An air duct in a robot vacuum has no floor of its own: its 1.5 mm walls end 1.4 mm above a flat plastic deck, and this part must keep the blower from drawing in air there. From the robot's centre (mm), the duct's foot covers x -74.4 to 22.4, y 86.9 to 97.2. It widens to y 110.5 between x -29.5 and 21, and ends in a circle of radius 20 about (9, 126.5). Screw bosses up to 7 across stand at (-78, 92), (-33.5, 104), (-21.5, 115.4), (-17.6, 145.1) and (41.4, 129.3), and another duct begins at x 22.8, ahead of y 97.2. Where x is below -47.7, an upright wall stands 0.5 mm behind the foot, at y 97.7, and the radius at its root fills that gap. Fine dust and up to 20 kPa of suction act on it. The line builds 100,000 robots a year, with one of these in each.

A narrow frame under 1.5 mm walls would be limp and would have to be laid exactly. One whole sheet covers the deck under the duct and seals wherever the walls come down, so it has no hole.

It is closed-cell foam 2 mm thick. The duct's walls press it to 1.4 mm, a squeeze of 30 %, which takes up unevenness in deck and duct. Its adhesive back keeps the suction from lifting it into the air stream.

The outline runs about 0.5 mm outside the foot at the ends. At y 97.2 it ends flush with the foot, because the root of the wall behind leaves no room for more. It steps in between the screw bosses, and it stops 0.1 mm short of the neighbouring duct. Corners have a radius of 1 mm, and the round end is drawn with two of 20 mm. All of it can be cut in one stroke with a steel-rule die.

CAD program (build123d, mm):

```python
"""Duct gasket."""

from build123d import *

def outline(*corners):
    """A polygon; a third number rounds that corner."""
    with BuildSketch() as sketch:
        Polygon(*[c[:2] for c in corners], align=None)
        for corner in corners:
            if len(corner) > 2 and corner[2] > 0:
                fillet(sketch.vertices().sort_by_distance((*corner[:2], 0))[0], corner[2])
    return sketch.sketch


def pad(sketch, z0, z1, plane=Plane.XY, mode=Mode.ADD):
    extrude(plane.offset(z0) * sketch, amount=z1 - z0, dir=plane.z_dir, mode=mode)


DUCT_GASKET = [(-74.9, 86.6, 1), (22.7, 86.6, 1), (22.7, 100, 1), (29.5, 110, 1), (29.5, 147, 20), (-11.5, 147, 20), (-11.5, 111, 1), (-30, 111, 1), (-30, 97.2, 1), (-74.9, 97.2, 1)], 2
sketch = outline(*DUCT_GASKET[0])
thickness = DUCT_GASKET[1]

with BuildPart() as piece:
    pad(sketch, 0, thickness)

result = piece.part
```
